When an artificial knee straightens, its head lands on a metal block, and a cushion between them must soften the knock without letting the knee overrun. The block's flat top lies 8 mm below the knee axis; it starts 21 mm ahead of the axis and ends in an arc of 33.1 mm radius centred 12.7 mm ahead. The head's flat underside comes to rest 5 mm below the axis and bears from 22 to 40 mm ahead; it is 54 mm wide as far as 30 mm, then narrows to 30 mm at 40 mm. The cushion is glued to the block's top. The moment is 100 N·m at every step, with some damp. Production is 300 a year.

The gap is 3 mm, so the pad is 3 mm thick. I use polyurethane (TPU) of 95 Shore A: hard enough to stop the knee at a definite angle, soft enough to quiet it.

The head's flat is 18 mm long, and an 18 mm strip covers it. Centred 31 mm ahead of the axis, the pad takes 100 / 0.031 = 3.2 kN. With a mean width of 45 mm its area is 810 mm², and the pressure is 4 MPa.

A plain 45 mm rectangle would overhang the block's round front by more than 2 mm at each corner. The ends are therefore mitred at 38°, which makes the pad 59 mm wide at the back and 31 mm at the front. Pads are sawn from the strip turned alternately end for end, so each slanting cut finishes two of them and no mould is needed.

CAD program (CadQuery, mm):

```python
"""Extension pad. The origin is the middle of its underside, 31 mm ahead of the knee axis and 8 mm below it; x points ahead, z up."""

import math
import cadquery as cq

SIDES = (-1, 1)

STOP_STRIP, STOP_THICK = 18, 3  # polyurethane strip of 95 Shore A, for all end stops
EXTENSION_PAD_HALF = 22.5
EXTENSION_PAD_MITRE = 38

spread = STOP_STRIP / 2 * math.tan(math.radians(EXTENSION_PAD_MITRE))
pad = (
    cq.Workplane("XY")
    .polyline([(t * STOP_STRIP / 2, s * (EXTENSION_PAD_HALF - t * spread)) for s in SIDES for t in (s, -s)])
    .close()
    .extrude(STOP_THICK)
)

result = pad
```
